Five of these join a motor's encoder lead to its outside plug, 200,000 a year in all. Each is moulded into the socket's plastic floor, which reaches from -1.5 to +1.0 mm on the contact's axis. Outside, the plug needs a pin of 0.8 mm diameter standing 4.5 mm above that floor, inside a rim at 6.2 mm. Inside, a thin stranded wire, 0.7 mm over its insulation, is soldered on by hand tool. Neighbouring contacts are as close as 2 mm between centres. The contact must resist being pushed in or pulled out by the plug, and the socket has to stay watertight with the plug on. Current is at most 0.2 A at 5 V.

The current is tiny, so handling and grip set the shape. The contact is formed from brass wire without cutting: the 0.8 mm pin is extruded, a collar is upset, and a cup is sunk in the other end. Gold plating keeps the low-voltage signal reliable.

The collar, 1.4 mm across and 0.5 mm thick, lies wholly within the plastic. It locks the contact both ways and lengthens the path for water creeping along the metal. Between the closest neighbours 0.6 mm of plastic remains.

The pin ends at 5.5 mm, 0.7 mm below the rim, with a tapered tip to find the plug. The solder cup is 1.1 mm outside and 0.6 mm inside, and runs out to -3.3 mm. Its 1.6 mm deep bore stops 0.2 mm short of the plastic, so the solder stays outside the moulding.

The model, in build123d:

```python
"""Signal contact."""

from build123d import *

SIGNAL_PIN_D = 0.8
SIGNAL_PIN_TOP = 5.5
SIGNAL_COLLAR_D, SIGNAL_COLLAR_T, CUP_D, CUP_BORE, CUP_DEPTH, CUP_END = 1.4, 0.5, 1.1, 0.6, 1.6, -3.3


def shape(*corners):
    """A flat outline through corners (x, y) or (x, y, radius)."""
    points = [c[:2] for c in corners]
    area = sum(a[0] * b[1] - b[0] * a[1] for a, b in zip(points, points[1:] + points[:1]))
    with BuildSketch() as flat:
        Polygon(*(points if area > 0 else points[::-1]), align=None)
        for x, y, radius in (c for c in corners if len(c) == 3):
            fillet(flat.vertices().sort_by_distance((x, y, 0))[0], radius)
    return flat.sketch


def section(*corners):
    """Half a section (radius, z), to be revolved about z."""
    return Plane.XZ * shape(*corners)


def signal_contour():
    """A pin with a collar that lies in the socket's floor, and a solder cup below it"""
    r, cup, collar = SIGNAL_PIN_D / 2, CUP_D / 2, SIGNAL_COLLAR_D / 2
    return [(0, CUP_END + CUP_DEPTH), (CUP_BORE / 2, CUP_END + CUP_DEPTH), (CUP_BORE / 2, CUP_END), (cup, CUP_END), (cup, -SIGNAL_COLLAR_T), (collar, -SIGNAL_COLLAR_T),
            (collar, 0), (r, 0), (r, SIGNAL_PIN_TOP - r), (r / 2, SIGNAL_PIN_TOP), (0, SIGNAL_PIN_TOP)]


with BuildPart() as contact:
    revolve(section(*signal_contour()), Axis.Z)

result = contact.part
```
